This is the bottom plate of a small classroom robot; everything else is built up on it. 20,000 are needed a year.

Positions are in mm from the middle of the rearmost hole row, x across and y forward. All take M3:
- motor brackets at (±25, 10) and (±25, 60)
- deck posts at (±15, 0) and (±15, 70)
- fork posts at (±15, 80) and (±25, 80)
- two circuit boards, flat against the underside, at (±5, 110) and (±25, 110)
- floor skids at (±35, 110)

Requirements:
- Pupils also use it in other builds, so it offers the kit's 10 mm hole grid all over, and fixing points on both centre lines.
- It must not conduct.
- The tyres stand 106 apart. Parts on the boards begin at y = 119.
- Each skid pushes up with 2.7 N, and the boards bend the front row with about 90 N mm.
- Mass at most 30 g.

The plate must be stiff, insulating and full of accurate holes. Glass-epoxy laminate, 1.6 mm thick, does this without a mould: panels are stacked, drilled and routed.

Eight columns and twelve rows at 10 mm cover every listed position. One more column and row on the centre lines make 9 × 13 = 117 holes of 3.2 mm. Beside the middle lines 1.8 mm of laminate remains between holes.

The outline is 78 × 118 mm, which puts the edge 4 mm outside the outer hole centres. The front edge is then at y = 114, clear of the parts on the boards. Corners have a 4 mm radius, concentric with the corner holes.

At a full hole row 78 − 9 × 3.2 = 49.2 mm of width is left. The 90 N mm gives 90/(49.2 × 1.6²/6) = 4 MPa, which is very little for this laminate. The plate weighs about 24 g.

CAD program (CadQuery, mm):

```python
"""Base frame. The origin is the middle of the plate's underside, 55 mm ahead of the rearmost hole row; x runs across, y forward, z up."""

import cadquery as cq

GRID = 10
HOLE = 3.2  # clearance for M3
LAMINATE = 1.6
BASE_W = 78
BASE_L = 118
BASE_R = 4
BASE_COLUMNS, BASE_ROWS = 8, 12  # and one more of each on the centre lines


def row(count, pitch):
    return [(k - (count - 1) / 2) * pitch for k in range(count)]


BASE_HOLES = [(x, y) for y in (*row(BASE_ROWS, GRID), 0) for x in (*row(BASE_COLUMNS, GRID), 0)]

plate = (
    cq.Workplane("XY")
    .box(BASE_W, BASE_L, LAMINATE, centered=(True, True, False))
    .edges("|Z")
    .fillet(BASE_R)
    .faces(">Z")
    .workplane(origin=(0, 0, 0))
    .pushPoints(BASE_HOLES)
    .hole(HOLE)
)

result = plate
```
